This shaft links the first and second stages of a crawler's reducer. It runs at up to 1,760 rpm in both directions, in grease, between a plate and a bridge.

All positions are from the plate's rear face, rearward positive. Two 686 bearings, 6 × 13 × 5 mm, lie from −5 to 0 and from 30 to 35. Their outer rings slide into seats with shoulders at the outer ends, so the shaft must not force them apart against these. The driving gear has an 8 mm bore and occupies 2 to 13, with a 2.5 mm pin hole through its hub at 10. It is slid on from the front and needs something to stop against at 13.

The shaft drives a gear of 41 teeth, module 0.8, 20°, shifted in by 0.24 mm, which lies from 14 to 20 on centres of 22.4 mm. The ratio is 15:41. With the motor's current limited, the torque is at most 0.18 N m. We make 300 a year.

I cut the pinion directly on the shaft. Its 15 teeth have a root diameter of 10.5 mm, so a separate pinion with an 8 mm bore would have only 1.2 mm of wall left and would need a pin of its own.

The teeth are shifted out by 0.24 mm, since 15 teeth at 20° would otherwise be undercut. They run from 13 to 21 mm, 1 mm past the mating gear at each end, and their front end is the stop for the driving gear's hub.

The gear's seat is 7.98 mm, an easy slide, and has a 2.5 mm cross hole for the pin. The journals are 6 mm with a light press for the bearings' inner rings. The rear shoulder stops at 29.8 mm, which leaves 0.2 mm of float.

Strength isn't the limit: 0.18 N m makes a tooth force of 0.18 / 0.006 = 30 N. The shaft is turned from 42CrMo4, hobbed and nitrided for wear. Journals and gear seat are then ground in one holding, so that they run true to each other.

CAD program (CadQuery, mm):

```python
"""First pinion shaft."""

from math import acos, atan2, cos, degrees, pi, radians, sin, tan
import cadquery as cq

DECK_Z = 126
AXLE_Z = 36
WORM_WHEEL_Z = 52
WORM_MODULE = 1
WORM_PITCH_D = 18
WORM_Z = AXLE_Z + (WORM_PITCH_D + WORM_MODULE * WORM_WHEEL_Z) / 2
FINE, COARSE = 0.5, 0.8  # modules
HELIX, PRESSURE_ANGLE, SHIFT, BACKLASH = 10, 20, 0.3, 0.05
MOTOR_TEETH, FIRST_GEAR = 17, 58
FIRST_PINION, SECOND_GEAR = 15, 41
SECOND_PINION, THIRD_GEAR = 14, 44
MOTOR_X = -20
PLATE_T = 8
BRIDGE_X = -58
PLATE_X, PINION_COLLAR_X = MOTOR_X - PLATE_T, BRIDGE_X + 0.2
STAGE_X = (-32.5, -45, -52.5)  # middle of each mesh
FINE_FACE = 5
COARSE_FACE = 6
GEAR_HUB = 6
GEAR_SEAT_D = 8
FIRST_SHOULDER = STAGE_X[0] - FINE_FACE / 2 - GEAR_HUB
FIRST_TEETH_X = (FIRST_SHOULDER - 8, FIRST_SHOULDER)
GEAR_PIN_X = (STAGE_X[0] - (FINE_FACE + GEAR_HUB) / 2, STAGE_X[1] + (COARSE_FACE + GEAR_HUB) / 2, STAGE_X[2] - (COARSE_FACE + GEAR_HUB) / 2)
CENTRES = (FINE * (MOTOR_TEETH + FIRST_GEAR) / 2 / cos(radians(HELIX)),
           COARSE * (FIRST_PINION + SECOND_GEAR) / 2,
           COARSE * (SECOND_PINION + THIRD_GEAR) / 2)
FIRST_AT = (0, DECK_Z - CENTRES[0])  # (y, z)
DROP = FIRST_AT[1] - WORM_Z
SPLAY = acos((CENTRES[1] ** 2 + DROP ** 2 - CENTRES[2] ** 2) / (2 * CENTRES[1] * DROP))
SECOND_AT = (CENTRES[1] * sin(SPLAY), FIRST_AT[1] - CENTRES[1] * cos(SPLAY))
FIRST_SPIN, SECOND_SPIN = degrees(SPLAY) - 90, degrees(atan2(WORM_Z - SECOND_AT[1], -SECOND_AT[0]))
GEAR_SPIN = (90 + 180 / FIRST_GEAR, FIRST_SPIN + 180 + 180 / SECOND_GEAR, SECOND_SPIN + 180 + 180 / THIRD_GEAR)
BEARINGS = {"708": (8, 12.5, 22, 7), "686": (6, 8.2, 13, 5), "6001": (12, 17.1, 28, 8), "6801": (12, 14.9, 21, 5)}  # ISO 15: bore, inner ring, outside, width
TIGHT, SLIP = 0.008, 0.04  # a journal in its bearing; a shaft in a hub or guide
PIN_D = 2.5


def rod(d, z0, z1):
    """A round boss from one height to another."""
    return cq.Workplane("XY", origin=(0, 0, z0)).circle(d / 2).extrude(z1 - z0)


def cross_hole(d, z, angle=0, reach=20):
    way = (cos(radians(angle)), sin(radians(angle)), 0)
    plane = cq.Plane(origin=(0, 0, z), xDir=(0, 0, 1), normal=way)
    return cq.Workplane(plane).circle(d / 2).extrude(reach, both=True)


def tip_circle(module, count, shift):
    return module * (count + 2 + 2 * shift)


def spur_teeth(count, shift, z0, z1, backlash=BACKLASH):
    """Involute teeth, 2.25 modules deep, one of them on +X."""
    alpha = radians(PRESSURE_ANGLE)
    pitch = COARSE * count / 2
    base, tip, root = pitch * cos(alpha), tip_circle(COARSE, count, shift) / 2, pitch - COARSE * (1.25 - shift)
    half = pi / 2 / count + (shift * COARSE * tan(alpha) - backlash / 2) / pitch + tan(alpha) - alpha
    middle = base + (tip - base) * 0.4

    def point(r, tooth, side):
        roll = acos(min(base / r, 1))
        angle = 2 * pi * tooth / count + side * (half - tan(roll) + roll)
        return r * cos(angle), r * sin(angle)

    outline = cq.Workplane("XY", origin=(0, 0, z0)).moveTo(*point(root, 0, -1))
    for k in range(count):
        if k > 0:
            outline = outline.lineTo(*point(root, k, -1))
        outline = (
            outline.lineTo(*point(base, k, -1))
            .threePointArc(point(middle, k, -1), point(tip, k, -1))
            .lineTo(*point(tip, k, 1))
            .threePointArc(point(middle, k, 1), point(base, k, 1))
            .lineTo(*point(root, k, 1))
        )
    return outline.close().extrude(z1 - z0)


def pinion_shaft(count, z0, z1, pin_z, pin_angle):
    """A pinion cut on its shaft, between two 686 bearings; z points forward, and the plate's rear face lies at z = -28."""
    journal, _, _, width = BEARINGS["686"]
    shaft = rod(journal + TIGHT, BRIDGE_X - width, PLATE_X + width).edges("%CIRCLE").chamfer(0.4)
    collar = rod(GEAR_SEAT_D - SLIP / 2, PINION_COLLAR_X, PLATE_X).edges("%CIRCLE").chamfer(0.3)
    return (
        shaft.union(collar)
        .union(spur_teeth(count, SHIFT, z0, z1))
        .cut(cross_hole(PIN_D, pin_z, pin_angle))
    )


result = pinion_shaft(FIRST_PINION, *FIRST_TEETH_X, GEAR_PIN_X[0], GEAR_SPIN[0] - FIRST_SPIN)
```
